We need the core of a pool cleaner's rear roller. It carries a row of soft scrubbing rings and turns with one of the two tracks.

- The rings are stretched onto an outside diameter of 40 mm, along the full length.
- The end adapters' flanges stand 278 mm apart, and the tube fills that distance.
- Each adapter enters by 16 mm. One plug is 36 mm in diameter and must sit without play; the other is 35.6 mm and turns inside the tube.
- The 36 mm plug has two opposite 5 mm studs, 8 mm from its flange, that stand 0.6 mm proud. They must snap in and carry the torque.
- If the robot is set down on a kerb, 55 N may act in the middle.
- Always wet, in chlorinated water.
- 30,000 a year, fitted by hand, so it should not matter which end goes where.

A plain round part of constant section calls for stock tube: extruded PVC, 40 × 3 mm, sawn to 278 mm. PVC stands pool water. With 55 N in the middle the moment is 55 × 278/4 = 3.8 N m, and 3.8 N m on 3,000 mm³ is 1.3 MPa.

An extruded bore of 34 mm is too rough in size for a running fit. Both ends are therefore bored to 36 mm for a depth of 17 mm, 1 mm more than the plugs need. That leaves a 2 mm wall, and a small chamfer leads the plugs in.

A 5.2 mm hole is drilled through both walls, 8 mm from each end, for the studs. Only one adapter has studs, but with holes at both ends the tube fits either way round.

The part in FreeCAD (millimetres):

```python
"""Roller tube."""

import FreeCAD as App
import Part
from FreeCAD import Vector

BRUSH_TO = 139
TUBE_D, TUBE_WALL, TUBE_BORE, BORE_DEEP = 40, 3, 36, 17  # both ends are bored
STUD_HOLE = 5.2
STUD_AT = 8
ALONG_X = Vector(1, 0, 0)


def bore(d, start, way, deep, lead):
    """A round core of diameter d along z, going up (way 1) or down (way -1) from start; lead flares its start."""
    at, along = Vector(0, 0, start), Vector(0, 0, way)
    core = Part.makeCylinder(d / 2, deep, at, along)
    flare = Part.makeCone(d / 2 + lead, d / 2, lead, at, along)
    return core, flare


def tube_holes(long):
    return STUD_AT, long - STUD_AT


long = 2 * BRUSH_TO

piece = Part.makeCylinder(TUBE_D / 2, long)
piece = piece.cut(Part.makeCylinder(TUBE_D / 2 - TUBE_WALL, long))

for start, way in ((0, 1), (long, -1)):
    for tool in bore(TUBE_BORE, start, way, BORE_DEEP, lead=0.5):
        piece = piece.cut(tool)

for at in tube_holes(long):
    piece = piece.cut(Part.makeCylinder(STUD_HOLE / 2, 2 * TUBE_D, Vector(-TUBE_D, 0, at), ALONG_X))

result = piece.removeSplitter()
Part.show(result)
```
